A 400 W servo stands shaft down inside a closed aluminium robot arm and drives a belt beneath it. Design the piece between motor and arm floor.

Datum is the motor axis at the floor; the belt leaves along x. The motor has a 60 mm square flange, a 50 mm pilot and four M5 screws on a 70 mm circle, driven down from the motor's side. Its face must be 33 mm above the floor. The pulley below it is 55 mm across and reaches to 2.5 mm above the floor. The floor has M5 threads at x ±21, y ±37. The belt needs 2.5 mm of adjustment each way along x.

The piece goes in through a roof opening 79 mm along x and 90 mm across. There is no air flow, so it must also carry away some 40 W of motor heat. Peak motor torque is 3.8 N m.

Heat settles the form. A bridge on thin pillars would hold the motor, but two solid legs also cool it. Each leg is at least 22 x 12.5 mm and 26 mm high, so together they pass 167 x 0.00055 / 0.026 = 3.5 W/K: about 11 K for 40 W. That calls for 6061-T6, milled from one block so that no joint interrupts the path.

The top plate is 7 mm thick, with a 50.3 mm bore for the pilot and four tapped M5 holes. Between the legs is a 61 mm channel, open along x for the belt and 3 mm clear of the pulley on each side.

The feet are 6 mm thick and 86 mm across, which passes the roof opening. Their four slots give ±2.5 mm of belt adjustment. The block is notched above them, so a key reaches the screws straight from above.

The part in FreeCAD (millimetres):

```python
"""Elbow motor mount."""

import math
import FreeCAD as App
import Part
from FreeCAD import Vector


class Servo:
    def __init__(self, frame, pilot, circle, screw):
        self.frame = frame
        self.pilot = pilot
        self.circle = circle
        self.screw = screw


class Mount:
    """A motor's plate on two solid legs, which lead its heat into the link; measured from the motor's axis and the feet."""
    def __init__(self, height, thick, half, outer, leg, screws):
        self.height = height
        self.thick = thick
        self.half = half        # of the plate's length and width
        self.outer = outer      # half width over the legs
        self.leg = leg          # half length of a leg
        self.screws = screws    # x, y


UP = Vector(0, 0, 1)
LEAD_IN = 0.5
CLEAR = {3: 3.4, 4: 4.5, 5: 5.5, 6: 6.6}
SERVO_400 = Servo(frame=60, pilot=50, circle=70, screw=5)
ELBOW_MOUNT = Mount(height=33, thick=7, half=30, outer=43, leg=11, screws=(21, 37))
MOUNT_FOOT, MOUNT_R, MOUNT_PLAY, PILOT_PLAY, TAKE_UP = 6, 11, 0.5, 0.3, 2.5


def ring(circle, count, z, start=0):
    turns = [math.radians(start + 360 * k / count) for k in range(count)]
    return [Vector(circle / 2 * math.cos(t), circle / 2 * math.sin(t), z) for t in turns]


def four(half, z):
    return [Vector(a * half[0], b * half[1], z) for a in (-1, 1) for b in (1, -1)]


def tapped(d, at, depth):
    return [Part.makeCylinder(d / 2, depth, p) for p in at]


def bored(d, at, depth):
    r = d / 2
    straight = depth - LEAD_IN
    return [
        Part.makeCylinder(r, straight, p).fuse(
            Part.makeCone(r, r + LEAD_IN, LEAD_IN, p + UP * straight))
        for p in at
    ]


def servo_screws(servo, z):
    return ring(servo.circle, 4 if servo.frame > 40 else 2, z, 45)


def mount_holes(mount, servo):
    z = mount.height - mount.thick
    return (bored(servo.pilot + PILOT_PLAY, [Vector(0, 0, z)], mount.thick)
            + tapped(servo.screw, servo_screws(servo, z), mount.thick))


def outline(corners):
    """A flat face through (x, y[, radius]) corners."""
    points = [Vector(c[0], c[1], 0) for c in corners]
    starts, ends, arcs = [], [], []
    for k, (p, c) in enumerate(zip(points, corners)):
        if len(c) > 2:
            r = c[2]
            u = (points[k - 1] - p).normalize()
            v = (points[(k + 1) % len(points)] - p).normalize()
            angle = u.getAngle(v) / 2
            middle = p + (u + v).normalize() * (r / math.sin(angle) - r)
            start = p + u * (r / math.tan(angle))
            end = p + v * (r / math.tan(angle))
            arcs.append(Part.Arc(start, middle, end).toShape())
        else:
            start = end = p
            arcs.append(None)
        starts.append(start)
        ends.append(end)

    edges = []
    for k, arc in enumerate(arcs):
        if arc:
            edges.append(arc)
        edges.append(Part.LineSegment(ends[k], starts[(k + 1) % len(starts)]).toShape())
    return Part.Face(Part.Wire(edges))


def oblong(x0, x1, half, r):
    return [(x0, -half, r), (x1, -half, r), (x1, half, r), (x0, half, r)]


def symmetric(corners):
    """Completes the corners on the -y side of an outline."""
    return corners + [(c[0], -c[1], *c[2:]) for c in reversed(corners)]


def slots(places, d, depth):
    """Slots along x, in which a motor is slid to tension its belt."""
    r = CLEAR[d] / 2
    a, b = Vector(-TAKE_UP, -r, 0), Vector(TAKE_UP, -r, 0)
    c, e = Vector(TAKE_UP, r, 0), Vector(-TAKE_UP, r, 0)
    wire = Part.Wire([
        Part.LineSegment(a, b).toShape(),
        Part.Arc(b, Vector(TAKE_UP + r, 0, 0), c).toShape(),
        Part.LineSegment(c, e).toShape(),
        Part.Arc(e, Vector(-TAKE_UP - r, 0, 0), a).toShape(),
    ])
    slot = Part.Face(wire).extrude(UP * depth)
    return [slot.translated(p) for p in places]


def mount_feet(mount):
    return oblong(-mount.half, mount.half, mount.outer, 5)


def mount_top(mount):
    """Plate and legs, notched at the corners for the screws in the feet."""
    half, leg = mount.half, mount.leg
    return symmetric([(-half, -half, 3), (-leg, -half, MOUNT_R), (-leg, -mount.outer), (leg, -mount.outer), (leg, -half, MOUNT_R), (half, -half, 3)])


def channel(mount):
    width = 2 * (mount.half + MOUNT_PLAY)
    return Part.makeBox(2 * mount.half, width, mount.height - mount.thick, Vector(-mount.half, -width / 2, 0))


def motor_mount(mount, servo):
    """The servo stands on it shaft down; pulley and belt lie between the legs."""
    feet = outline(mount_feet(mount)).extrude(UP * MOUNT_FOOT)
    top = outline(mount_top(mount)).extrude(UP * mount.height)
    body = feet.fuse(top).removeSplitter()
    body = body.cut(channel(mount))
    for tool in slots(four(mount.screws, 0), 5, MOUNT_FOOT) + mount_holes(mount, servo):
        body = body.cut(tool)
    return body.removeSplitter()


result = motor_mount(ELBOW_MOUNT, SERVO_400)
Part.show(result)
```
